We need a rail that runs across a welded machine cabinet, between two corner posts whose facing sides are 800 mm apart. The posts are 50 mm square, and the rail should lie flush with them. It is used three times: rear bottom, rear top and front top.

The two rear ones hold a removable sheet panel with M5 screws at mid-height of the rear face, in the middle and 330 mm to each side. The screws go in from outside, with no access behind. The two top ones also carry deck supports that land 250 mm either side of the middle, with up to 1,100 N each in an emergency stop.

Both ends get closed by the posts, and the whole cabinet is then powder coated and baked. Volume is 120 a year.

Square steel tube, 50 mm with a 2 mm wall, matches the posts and welds straight to them. It is sawn to 800 mm.

The deck supports land 150 mm from the posts. Taken as simply supported, the rail sees 1,100 × 150 = 165,000 N mm, about 29 MPa in this section, which is far below what S235 carries.

Three countersunk 7 mm holes in the rear face take M5 rivet nuts, since the wall is too thin to tap and the inside is closed. They are drilled after welding, so that weld shrinkage doesn't shift them against the panel.

With both ends welded shut, trapped air would expand during welding and baking. A 4.5 mm hole in the middle of the underside lets it out. All three positions use the same piece, so there is only one length to saw.

The part in CadQuery (millimetres):

```python
"""Cross tube. z runs along it from its left end, seen from the cabinet's front; x points to the rear and y up, both from the middle of the section."""

import cadquery as cq

LEAD_IN = 0.5
RIVET_NUT_D = 7
WIDTH = 900
TUBE, TUBE_WALL, TUBE_R, VENT_D = 50, 2, 4, 4.5
INNER_W = WIDTH - 2 * TUBE
REAR_SCREW_X = (-330, 0, 330)


def tube_section(w, h, wall, radius):
    return (
        cq.Sketch()
        .rect(w, h)
        .vertices()
        .fillet(radius)
        .reset()
        .face(cq.Sketch().rect(w - 2 * wall, h - 2 * wall).vertices().fillet(radius - wall), mode="s")
    )


def rivet_holes(body, where):
    """Countersunk, so that the nut's head lies flush."""
    return (
        body.copyWorkplane(cq.Workplane("YZ", origin=(TUBE / 2, 0, INNER_W / 2)))
        .pushPoints(where)
        .cskHole(RIVET_NUT_D, RIVET_NUT_D + 2 * LEAD_IN, 90, depth=TUBE_WALL)
    )


def vent(body, length, half):
    """Lets the air out of a tube that is welded shut."""
    return body.copyWorkplane(cq.Workplane("XZ", origin=(0, -half, length / 2))).hole(VENT_D, TUBE_WALL)


tube = cq.Workplane("XY").placeSketch(tube_section(TUBE, TUBE, TUBE_WALL, TUBE_R)).extrude(INNER_W)
tube = rivet_holes(tube, [(0, x) for x in REAR_SCREW_X])
tube = vent(tube, INNER_W, TUBE / 2)

result = tube
```
